When our carriage is off its rail, something must stop a row of balls falling into the empty channel. It has to stay in place when the rail enters.

From the rail's middle, the 2.381 mm balls are centred 6.4 mm out. The raceway's edges lie 6.6 mm out, 1.19 mm above and below the row. The rail has a slot 1 mm wide level with the row, reaching in to 4.5 mm.

The plastic end caps' outer faces are 42.4 mm apart. They can be grooved up to 0.7 mm deep to hold your part, out to 11 mm from the middle and up to 2.5 mm from the row toward the table. A plate will cover them. It goes on after the caps.

The row weighs 0.8 g; allow for 20 g knocks, so 0.15 N. Balls are loaded last, pressed in past your part by hand. Oily, indoors. 400,000 a year.

Only something slim fits between the balls, which reach in to 5.21 mm, and the slot's floor at 4.5. A 0.5 mm wire centred at 4.9 clears the balls by 0.06 and the floor by 0.15.

Its gap to the raceway's edge is √(1.7² + 1.19²) - 0.25 = 1.83 mm, so a ball can't pass until the wire moves about 0.56. A 0.15 N knock, spread along the 41.5 mm between legs, bends it 5 x 0.15 x 41.5³ / (384 x 583) = 0.24 mm. A light push by hand, 48 x 583 x 0.56 / 41.5³ = 0.22 N at mid-length, still lets a ball in.

It is hard-drawn 301, bent on a wire former, because it must spring back after every ball. Each end turns outward in a leg to 10.2 mm, then hooks 1.8 mm toward the table. The legs flex over the caps at assembly, and the hooks stop the legs sliding inward along their grooves when balls press on the wire. All bends have a 0.8 mm radius, and the shape is symmetrical, so one wire fits either side.

CAD program (CadQuery, mm):

```python
"""Retaining wire, drawn in its place in the carriage.

The origin is above the rail's middle, halfway along the carriage, on its face against the table.
z points away from the table, and the row of balls lies at ROW_Z.
"""

import cadquery as cq

ROW_Z = 7.5
BODY_L = 32.4
CAP_T = 5
WIRE_D, WIRE_Y, WIRE_BEND = 0.5, 4.9, 0.8
WIRE_DEEP = 0.7
HOOK_Y, HOOK_Z = 10.2, 5.7  # hooked ends under the cover plates, on legs long enough to spring over the caps
WIRE_X = BODY_L / 2 + CAP_T - WIRE_DEEP + WIRE_D / 2


def wire_path():
    """Centre line of the wire on the +y side."""
    end = [(WIRE_X, WIRE_Y, ROW_Z), (WIRE_X, HOOK_Y, ROW_Z), (WIRE_X, HOOK_Y, HOOK_Z)]
    points = [cq.Vector(*p) for p in [(-x, y, z) for x, y, z in reversed(end)] + end]
    edges = []
    start = points[0]
    for before, corner, after in zip(points, points[1:], points[2:]):
        # square corners, so each bend starts and ends one radius from the corner
        d_in = (corner - before).normalized()
        d_out = (after - corner).normalized()
        bend_start = corner - d_in * WIRE_BEND
        bend_end = corner + d_out * WIRE_BEND
        edges.append(cq.Edge.makeLine(start, bend_start))
        edges.append(cq.Edge.makeTangentArc(bend_start, d_in, bend_end))
        start = bend_end
    edges.append(cq.Edge.makeLine(start, points[-1]))
    return cq.Wire.assembleEdges(edges)


result = (
    cq.Workplane("XY", origin=(-WIRE_X, HOOK_Y, HOOK_Z))
    .circle(WIRE_D / 2)
    .sweep(wire_path())
)
```
